The saw's length stop needs a holder on the bed. Stock runs out over the bed's front, and an arm on a round bar catches its end; this piece carries the bar.

Measure from the bed's top and from the right-hand end of the ledge's front face. That face is upright, flat, 190 mm long and 36 mm high from the bed's top. From 10 mm down, the iron behind it is solid for 20 mm.

The bar is 25 mm in diameter. It stands square to the face, 60 mm beyond its end and 63 mm below the bed's top, and must neither turn nor slide. The arm begins at your front face, so keep that within 40 mm of the ledge.

Mitred work passes over the bed's top; stay below it. Stock is pushed against the stop with up to 250 N, parallel to the bar and 200 mm from it. Chips and coolant are everywhere. 400 a year.

The bar stands in free air beside the ledge, and 250 N at 200 mm loads its seat with 50 N m. I use a sand casting in grey iron: an arm that lies on the ledge, with a boss hanging from its end. 400 a year pay for a pattern, and only two faces and the holes need machining.

The arm is about 30 mm high and 26 mm thick, and overlaps the ledge by 56 mm. Two M8 screws, 28 mm apart, hold it there; their heads are sunk. Its top stays 7 mm below the bed's, clear of mitred work.

The boss is 36 mm thick, 10 more than the arm, because its bore alone keeps the bar square. It is reamed to 25 mm. An M8 set screw from below locks the bar, so that it can be drawn out again.

The walls have 1.5° of draft, and the inside corners 3 mm fillets.

The model, in FreeCAD:

```python
"""Stop bracket.

The origin lies on the bar's axis, in the plane of the ledge's front face; x points right, y up and z out of the face.
The bed's top is at y = 63, and the ledge's right-hand end at x = -60.
"""

import math

import FreeCAD as App
import Part
from FreeCAD import Vector

Y, Z = Vector(0, 1, 0), Vector(0, 0, 1)
DRAFT, STOCK = 1.5, 3  # of the castings: degrees, and what is machined off a face
STOP_BAR_D = 25
CLEAR = {3: 3.4, 4: 4.5, 5: 5.5, 6: 6.6, 8: 9, 10: 11, 12: 13.5}
STOP_SCREWS = [Vector(x, 42, 17) for x in (-102, -74)]
STOP_SET_SCREW = Vector(0, -STOP_BAR_D / 2 - 10, 18)


def outline(corners, z, inset=0):
    """A rectangular wire at height z through corners (x, y, radius), moved inward by inset."""
    points = [Vector(x, y, z) for x, y, r in corners]
    bends = []
    for i, corner in enumerate(points):
        back = (points[i - 1] - corner).normalize()
        ahead = (points[(i + 1) % len(points)] - corner).normalize()
        inward = back + ahead
        r = corners[i][2] - inset
        tip = corner + inward * inset
        middle = tip + inward * (r * (1 - math.sqrt(0.5)))
        bends.append((tip + back * r, middle, tip + ahead * r))
    edges = []
    for i, (start, middle, end) in enumerate(bends):
        edges.append(Part.Arc(start, middle, end).toShape())
        edges.append(Part.LineSegment(end, bends[(i + 1) % len(bends)][0]).toShape())
    return Part.Wire(edges)


def drafted(span, corners):
    """A prism for a casting: it has its outline at the first value of span, and narrows toward the other."""
    inset = (span[1] - span[0]) * math.tan(math.radians(DRAFT))
    return Part.makeLoft([outline(corners, span[0]), outline(corners, span[1], inset)], True, True)


def blend(part, r):
    """Fillets the inside corners of a casting."""
    # where the arm meets the block: across the arm's front, and back along its underside and its end
    edges = []
    for e in part.Edges:
        c = e.CenterOfMass
        if c.x > -24 and c.y < 36 and c.z > 0 and e.BoundBox.ZMax < 27:
            edges.append(e)
    return part.makeFillet(r, edges)


def stop_bracket_casting():
    arm = drafted((-STOCK, 26), [(-116, 26, 3), (23, 26, 3), (23, 56, 3), (-116, 56, 3)])
    block = drafted((-STOCK, 36 + STOCK), [(-24, -24, 23), (24, -24, 23), (24, 36, 3), (-24, 36, 3)])
    return blend(arm.fuse(block).removeSplitter(), 3)


bracket = stop_bracket_casting()
bracket = bracket.common(Part.makeCylinder(300 / 2, 36))

holes = [Part.makeCylinder(STOP_BAR_D / 2, 38, Vector(0, 0, -1))]
for place in STOP_SCREWS:
    holes.append(Part.makeCylinder(CLEAR[8] / 2, 18, place - Z * 18))
    holes.append(Part.makeCylinder(15 / 2, 9, place))
holes.append(Part.makeCylinder(8 / 2, 14 + 2, STOP_SET_SCREW - Y * 2, Y))
for hole in holes:
    bracket = bracket.cut(hole)

result = bracket.removeSplitter()
Part.show(result)
```
